The job: carry a suction cup's stem at the end of a swinging arm and keep it pointing one way. Datum: the pivot's axis, and the face toward the arm as z = 0; "up" is the way the cup faces.

- The pivot pin ends in a knurled seat, 6.08 mm across before the knurl is raised and 6.5 long, pressed in from z = 0.
- A T2.5 belt, 6 mm wide, lies at z 0.5 to 6.5. It comes from a fixed 26-tooth pulley and must turn this piece one to one.
- The stem is 4.95 mm across, its axis at z 14.4, square to the pivot. It slides 4.5 mm down and must stop there.
- Its 14 mm collar rests with its underside 15 mm above the pivot. A 7 mm spring under the collar ends at pivot height. A 9 mm clip, its top 3 mm below the pivot, is the upper stop.
- An air elbow starts 19 mm below the pivot.
- Tilting load 0.05 N m.
- Two per unit, 2,000 a year; runs dry.

One to one against 26 teeth means 26 teeth here, moulded with the holder in acetal, on which the stem slides without oil. The teeth are 7 mm wide. A 2.5 mm plate closes their outer side, slightly larger than the wheel, and keeps the belt from running off there.

That plate also makes the lower stop. Its edge is 10.5 mm above the pivot, so the collar lands on it after 15 − 10.5 = 4.5 mm.

Two lugs, each 3 mm thick, guide the stem. The upper one's top is at pivot height: the spring sits on it and the clip stops under it. The lower one ends 15 mm below, clear of the elbow. That makes a guide three times as long as the stem is thick, so it does not cock easily.

The mould parts between teeth and plate. Holes through the lugs would need a slide, so both are drilled and reamed in line afterwards at 5 mm. A ring-shaped core thins the wheel round the pin's seat.

The model, in FreeCAD:

```python
"""Cup holder."""

import FreeCAD as App
import Part
from FreeCAD import Vector
from math import asin, cos, pi, radians, sin, sqrt, tan

T2_5 = dict(pitch=2.5, cord=0.25, groove=(1.65, 0.9, 0.9))  # T2.5 belt and its wheel
HEAD_TEETH = 26


def tip_radius(teeth, form=T2_5):
    return teeth * form["pitch"] / (2 * pi) - form["cord"]


PIN_SEAT_D = 6
HOLDER_OUT = 1.1
HOLDER_TEETH_WIDTH, HOLDER_PLATE, HOLDER_PLATE_R = 7, 2.5, 10.5
STEM_OUT = 15.5
LUG_TOPS, LUG_THICK, LUG_WIDTH = (0, -12), 3, 10
STEM_D = 5
COLLAR_Z = 15


def toothed(teeth, form=T2_5):
    """The outline of a belt wheel."""
    wide, narrow, depth = form["groove"]
    tip = tip_radius(teeth, form)
    groove = [(tip, -wide / 2), (tip - depth, -narrow / 2), (tip - depth, narrow / 2), (tip, wide / 2)]
    points = []
    for k in range(teeth):
        for r, side in groove:
            angle = 2 * pi * k / teeth + asin(side / r)
            points.append(Vector(r * cos(angle), r * sin(angle), 0))
    return Part.Face(Part.makePolygon(points + points[:1]))


def plate_outline(end, half_width, corner_r, z):
    """The round plate with its tongue toward -x, rounded at the tongue's corners."""
    meet = -sqrt(HOLDER_PLATE_R**2 - half_width**2)
    cx, cy = end + corner_r, half_width - corner_r
    mid = corner_r * sqrt(0.5)

    def line(a, b):
        return Part.LineSegment(Vector(*a, z), Vector(*b, z)).toShape()

    def arc(a, b, c):
        return Part.Arc(Vector(*a, z), Vector(*b, z), Vector(*c, z)).toShape()

    return Part.Face(Part.Wire([
        arc((meet, -half_width), (HOLDER_PLATE_R, 0), (meet, half_width)),
        line((meet, half_width), (cx, half_width)),
        arc((cx, half_width), (cx - mid, cy + mid), (end, cy)),
        line((end, cy), (end, -cy)),
        arc((end, -cy), (cx - mid, -cy - mid), (cx, -half_width)),
        line((cx, -half_width), (meet, -half_width)),
    ]))


def lug(top, z0, z1, taper):
    """A lug from z0 to z1 with draft on all four sides."""
    inset = (z1 - z0) * tan(radians(taper))
    half = LUG_WIDTH / 2
    wedge = Part.makeWedge(
        top - LUG_THICK, z0, -half, -half + inset, top - LUG_THICK + inset,
        top, z1, half, half - inset, top - inset,
    )
    return wedge.rotated(Vector(0, 0, 0), Vector(1, 0, 0), 90)


def moulded_holder():
    """The cup holder before its lugs are reamed. z = 0 is the pulley's face toward the arm, +x is up."""
    plate_top, stem_z = HOLDER_TEETH_WIDTH + HOLDER_PLATE, STEM_OUT - HOLDER_OUT
    bottom, lug_end = LUG_TOPS[1] - LUG_THICK, stem_z + LUG_WIDTH / 2
    wheel = toothed(HEAD_TEETH).extrude(Vector(0, 0, HOLDER_TEETH_WIDTH))
    plate = plate_outline(bottom - 1, 6, 1, HOLDER_TEETH_WIDTH).extrude(Vector(0, 0, HOLDER_PLATE))
    lugs = [lug(top, plate_top, lug_end, 0.6) for top in LUG_TOPS]
    holder = wheel.multiFuse([plate] + lugs).removeSplitter()

    # the top edges along x, at both sides of each lug
    edges = [e for e in holder.Edges
             if e.CenterOfMass.z > lug_end - 0.01 and abs(e.CenterOfMass.y) > LUG_WIDTH / 4]
    holder = holder.makeChamfer(2, edges)

    ring = Part.makeCone(7.4, 7.3, HOLDER_TEETH_WIDTH).cut(Part.makeCone(5.1, 5.2, HOLDER_TEETH_WIDTH))
    holder = holder.cut(ring)
    holder = holder.cut(Part.makeCylinder(PIN_SEAT_D / 2, HOLDER_TEETH_WIDTH))
    return holder.cut(Part.makeCone(PIN_SEAT_D / 2 + 0.4, PIN_SEAT_D / 2, 0.4))


stem = Part.makeCylinder(STEM_D / 2, 4 * COLLAR_Z, Vector(-2 * COLLAR_Z, 0, STEM_OUT - HOLDER_OUT), Vector(1, 0, 0))

result = moulded_holder().cut(stem)
Part.show(result)
```
